- Seals a cable outlet to the flat top of a motor's encoder cap, and protects the wires where they pass through the cap.
- Datum: centre of the joint, on the cap's face; y rearward.
- Outlet: outline 36 × 22 mm, hollow inside to about 32 × 18.4 mm. It stops 0.8 mm above the cap, on two 4.6 mm collars at (±15, 1.5).
- Around each collar the outlet has a solid land 7 mm wide, out to its side.
- Cap: a milled slot, 14 × 6 mm, at (0, 4.5), through a wall 2 to 3 mm thick. Its edges are sharp. The cap's rear edge is rounded, so the flat ends about 0.6 mm short of the outlet's rear edge.
- Nine cores of 0.8 mm pass through the slot.
- Dust, water jets (IP65) and oil mist outside, up to about 100 °C.
- Quantity: 30,000 a year.

Two jobs meet in one place, so one NBR moulding does both: a flat seal with a grommet hanging from it. A separate grommet could be forgotten at assembly, and the cores would then lie on a sharp edge.

The seal is 1 mm thick and is squeezed to 0.8 mm, or 20 %. It follows the outlet's rim, about 2 mm wide, and widens under the screw lands. At the rear, where the cap is rounded, about 1.2 mm of the rim's width bears, as much as round the collars. Its holes fit the 4.6 mm collars, which also hold it in place while the outlet is put on.

The grommet fills the 14 × 6 mm slot and reaches 2.9 mm below the seal, about the full thickness of the cap's wall. With 0.8 mm of rubber all round, it leaves 12.4 × 4.4 mm for the nine cores. A tongue 7 mm wide ties it to the rear rim, while the rest of the middle stays open.

It is compression moulded, parted at a flat face.

The model, in build123d:

```python
"""Outlet gasket."""

from build123d import *

CAP_SLOT_AT, CAP_SLOT_L, WIRE_SLOT_W = 151, 14, 6
GASKET_T = 1
GROMMET_T = 0.8
GROMMET_L = 2.9
OUTLET_STOP_D = 4.6
HOOD_WALL = 2
OUTLET_AT = 146.5
OUTLET_W = 36
OUTLET_L = 22
OUTLET_SCREWS = [(15, 1.5), (-15, 1.5)]


def gasket(width, length, opening, screws, stop_d, *slots):
    """A flat seal that carries a grommet for each slot of the wires."""
    with BuildPart() as p:
        with BuildSketch():
            RectangleRounded(width, length, 0.8)
            add(opening, mode=Mode.SUBTRACT)
            with Locations(screws):
                Circle(stop_d / 2, mode=Mode.SUBTRACT)
        extrude(amount=GASKET_T)
        for x, y, slot_l, slot_w in slots:
            with BuildSketch(Plane.XY.shift_origin((x, y, 0)).offset(GASKET_T)):
                SlotOverall(slot_l, slot_w)
            extrude(amount=-GASKET_T - GROMMET_L)
            with BuildSketch(Plane.XY.shift_origin((x, y, 0))):
                SlotOverall(slot_l - 2 * GROMMET_T, slot_w - 2 * GROMMET_T)
            extrude(amount=GROMMET_L, both=True, mode=Mode.SUBTRACT)
    return p.part


def outlet_room_outline():
    with BuildSketch() as s:
        Rectangle(OUTLET_W - 2 * HOOD_WALL, OUTLET_L - 2 * HOOD_WALL + 0.4)
        for x, y in OUTLET_SCREWS:
            SlotCenterPoint((1.2 * x, y), (x, y), OUTLET_STOP_D + 2.4, mode=Mode.SUBTRACT)
    return s.sketch


slot_y = CAP_SLOT_AT - OUTLET_AT
with BuildSketch() as opening:
    add(outlet_room_outline())
    with Locations((0, slot_y)):  # a tongue carries the grommet
        Rectangle(CAP_SLOT_L - WIRE_SLOT_W - 1, OUTLET_L, align=(Align.CENTER, Align.MIN), mode=Mode.SUBTRACT)

result = gasket(OUTLET_W, OUTLET_L, opening.sketch, OUTLET_SCREWS, OUTLET_STOP_D, (0, slot_y, CAP_SLOT_L, WIRE_SLOT_W))
```
